One hand works the sheet clamp of a manual guillotine shear through this lever, which must bring 10 Nm to an eccentric shaft with a push of 80 N. Measured from that shaft's axis, the lever seats on a 15 mm spot face at 22 mm, passes through a 12.1 mm hole in the hub, and enters the 25 mm shaft, where the cross hole is 12.1 mm wide down to 4.5 mm from the axis and threaded M12 from there to the far side. When open it lies on an 8 mm pin, 59 mm out, whose centre is 11 mm below the lever's own axis; the face of a fixed beam lies 12 mm behind that axis over much of the swing. The workshop is unheated, and 300 levers are made a year.

10 Nm from 80 N needs the hand 125 mm from the shaft. The grip therefore runs from 102 to 148 mm, with its middle at 125. It swells from 18 to a little over 20 mm, which fills the fingers and still passes the beam with more than 1.5 mm to spare.

The shank is 14 mm thick, which puts it on the rest pin at the right height and leaves a shoulder round the 12 mm stud. The stud is 31 mm long, but only its last 14 mm are threaded. The plain part reaches into the shaft and takes the bending: 80 N x 112.5 mm / 170 mm³ = 53 MPa where it enters, which C45 carries easily. A thread at that place would have a smaller core and a notch.

All of it is round, so it is turned in one piece from bar and blackened. No joint between grip and stud can work loose.

CAD program (CadQuery, mm):

```python
"""Clamp lever. Origin: at its shoulder. Its stud passes through the hub into the eccentric, and so carries the torque."""

import cadquery as cq

LEVER_D = 14
LEVER_GRIP_D = 20
LEVER_REACH = 148
LEVER_SEAT = 22  # from the hub's axis to the lever's shoulder
LEVER_STUD_D = 12
LEVER_STUD = 31


def round_corners(sketch, corners):
    """Fillets the sketch at each corner (x, y, radius)."""
    for x, y, radius in corners:
        sketch.reset().vertices(cq.NearestToPointSelector((x, y, 0))).fillet(radius)
    return sketch.reset()


def clamp_lever_section():
    end, r = LEVER_REACH - LEVER_SEAT, LEVER_STUD_D / 2
    corners = [(LEVER_D / 2, end - 54, 10), (LEVER_GRIP_D / 2 - 1, end - 46, 10), (LEVER_GRIP_D / 2 + 0.5, end, 8)]
    points = [(0, -LEVER_STUD), (r - 1, -LEVER_STUD), (r, 1 - LEVER_STUD), (r, 0), (LEVER_D / 2, 0),
              *[corner[:2] for corner in corners], (0, end)]
    return round_corners(cq.Sketch().polygon(points + points[:1]), corners)


lever = cq.Workplane("XZ").placeSketch(clamp_lever_section()).revolve(360, (0, 0, 0), (0, 1, 0))

result = lever
```
